- Closes the rear of a toaster's heating chamber.
- Datum: x outward from its inner face, y from the middle, z above the worktop.
- Bosses for 2.9 mm screws: x = 8, y = ±57, tops at z = 24.
- Sheet tabs, 6 mm wide: flat at y = ±36, z = 28.2 and at y = 0, ±52, z = 180.2; upright at y = ±60, z = 55 and 156.
- Grid pivots, 2 mm: y = ±10, ±44, z = 36. Upper rails, 2 mm with 3.4 mm heads, swing 9.3 to 17 mm either side of y = ±27, at z = 134.
- Lifter blades, 0.8 mm thick, sweep z = 30 to 118 at y = ±27.
- Live terminals leave on 0.5 mm mica, 36 mm high, at y = 0, ±52, z = 104.2.
- Seats at z = 24 for a thermal fuse (3 mm rivets, x = 13, y = ±12) and tray spring (x = 9 and 16, y = -47.75).
- Fingers in the 98 mm wide tray mouth below must not reach the terminals.
- Load: the parts' weight. Heaters: 600 °C.
- 300,000 a year.

Nearly everything here is a hole in the right place, so I make the wall from one galvanised sheet, 0.4 mm thick, pierced and bent once in a progressive die. It is 126 mm wide and reaches z = 183.

The tabs get slots 6.2 x 1 mm, and the pivots 2.2 mm holes. The rails' slots are 3.8 mm high, so that their heads pass through at assembly, and their ends limit the swing. Slots 1.6 mm wide steady the lifters with 0.4 mm on each side. The terminal openings are 7 mm wide, which leaves 3.25 mm between mica and steel.

The foot turns outward, away from the heaters, and takes the screws and the rivets of fuse and spring. It is 20 mm deep at the sides. Over the middle 100 mm it runs out to 35 mm, so it roofs the tray's mouth between a finger and the live terminals.

The part in CadQuery (millimetres):

```python
"""Rear wall."""

from math import cos, radians, sin
import cadquery as cq

BOTH = (1, -1)
CLEAR = 3.2
SLOT_Y = 27
TRAY_T = 0.5
TRAY_W = 96
TRAY_SPRING_Y = TRAY_W / 2 - TRAY_T / 2
TRAY_SPRING_RIVETS = (9, 16)
LINER = 0.4
WALL_W = 126
SEAT_Z = 24
LINER_TOP = 183
FLANGE = 20
MOUNT_OUT, MOUNT_Y, HOOD_L = 8, 57, 35
GRATE_Z = 28
GRATE_TAB_Y = 36
BAR_Z = 180
SHIELD_Y = 60
SHIELD_TAB_Z = (55, 156)
TAB_W = 6
CARD_Y = (-52, 0, 52)
CARD_Z = (GRATE_Z + LINER + BAR_Z) / 2
TERMINAL_PITCH = 12
CUT_OUT_X = 13
CUT_OUT_PITCH = 24
GRID_OUT = 17
GRID_LEAN = 4.5
PIVOT_Z = 36
RAIL_UP = 98
RAIL_D = 2
RAIL_HEAD_D = 3.4
RAIL_IN, RAIL_Z = GRID_OUT - RAIL_UP * sin(radians(GRID_LEAN)), PIVOT_Z + RAIL_UP * cos(radians(GRID_LEAN))
STROKE, EXTRA_LIFT, OVERTRAVEL = 56, 16, 8
LIFTER_T = 0.8
LIFTER_LOW = 38
LIFTER_ROOT = 60
RIVET_HOLE = 3.1


def end_wall(t):
    """Its inner face lies at x = 0, its foot points along +x."""
    low, high = LIFTER_LOW - OVERTRAVEL - 0.5, LIFTER_ROOT + STROKE + EXTRA_LIFT + 0.5
    sheet = (
        cq.Workplane("XZ")
        .polyline([
            (FLANGE, SEAT_Z), (0, SEAT_Z), (0, LINER_TOP),
            (t, LINER_TOP), (t, SEAT_Z + t), (FLANGE, SEAT_Z + t),
        ])
        .close()
        .extrude(WALL_W / 2, both=True)
        .edges(cq.selectors.NearestToPointSelector((t, 0, SEAT_Z + t)))
        .fillet(t)
        .edges(cq.selectors.NearestToPointSelector((0, 0, SEAT_Z)))
        .fillet(2 * t)
    )
    openings = (
        cq.Workplane("YZ")
        .pushPoints([(s * SHIELD_Y, z) for s in BOTH for z in SHIELD_TAB_Z])
        .rect(1, TAB_W + 0.2)
        .pushPoints([(s * GRATE_TAB_Y, GRATE_Z + LINER / 2) for s in BOTH])
        .rect(TAB_W + 0.2, 1)
        .pushPoints([(s * SLOT_Y, (low + high) / 2) for s in BOTH])
        .slot2D(high - low + LIFTER_T + 0.8, LIFTER_T + 0.8, 90)
        .pushPoints([(s * SLOT_Y + k * GRID_OUT, PIVOT_Z) for s in BOTH for k in BOTH])
        .circle(RAIL_D / 2 + 0.1)
        .pushPoints([(y, BAR_Z + LINER / 2) for y in CARD_Y])
        .rect(TAB_W + 0.2, 1)
        .extrude(t)
    )
    rail_l = GRID_OUT - RAIL_IN + RAIL_D + 0.5
    rail_y = RAIL_IN - RAIL_D / 2 + rail_l / 2
    rail_openings = (
        cq.Workplane("YZ")
        .pushPoints([(s * SLOT_Y + k * rail_y, RAIL_Z + 0.15) for s in BOTH for k in BOTH])
        .rect(rail_l, RAIL_HEAD_D + 0.4)
        .extrude(t)
        .edges("|X")
        .fillet(0.5)
    )
    mounts = (
        cq.Workplane("XY", origin=(0, 0, SEAT_Z))
        .pushPoints([(MOUNT_OUT, s * MOUNT_Y) for s in BOTH])
        .circle(CLEAR / 2)
        .extrude(t)
    )
    return sheet.cut(openings).cut(rail_openings).cut(mounts)


# the cards' terminals come out here
terminals = (
    cq.Workplane("YZ")
    .pushPoints([(y, CARD_Z) for y in CARD_Y])
    .rect(7, 3 * TERMINAL_PITCH + 1)
    .extrude(LINER)
    .edges("|X")
    .fillet(1)
)

# the foot roofs the tray's mouth against fingers
roof = (
    cq.Workplane("XY", origin=(HOOD_L - FLANGE, 0, SEAT_Z))
    .box(FLANGE, TRAY_W + 4, LINER, centered=(False, True, False))
    .edges("|Z")
    .fillet(2)
)

rivets = (
    cq.Workplane("XY", origin=(0, 0, SEAT_Z))
    .pushPoints(
        [(x, -TRAY_SPRING_Y) for x in TRAY_SPRING_RIVETS]
        + [(CUT_OUT_X, s * CUT_OUT_PITCH / 2) for s in BOTH]
    )
    .circle(RIVET_HOLE / 2)
    .extrude(LINER)
)

result = end_wall(LINER).cut(terminals).union(roof).cut(rivets)
```
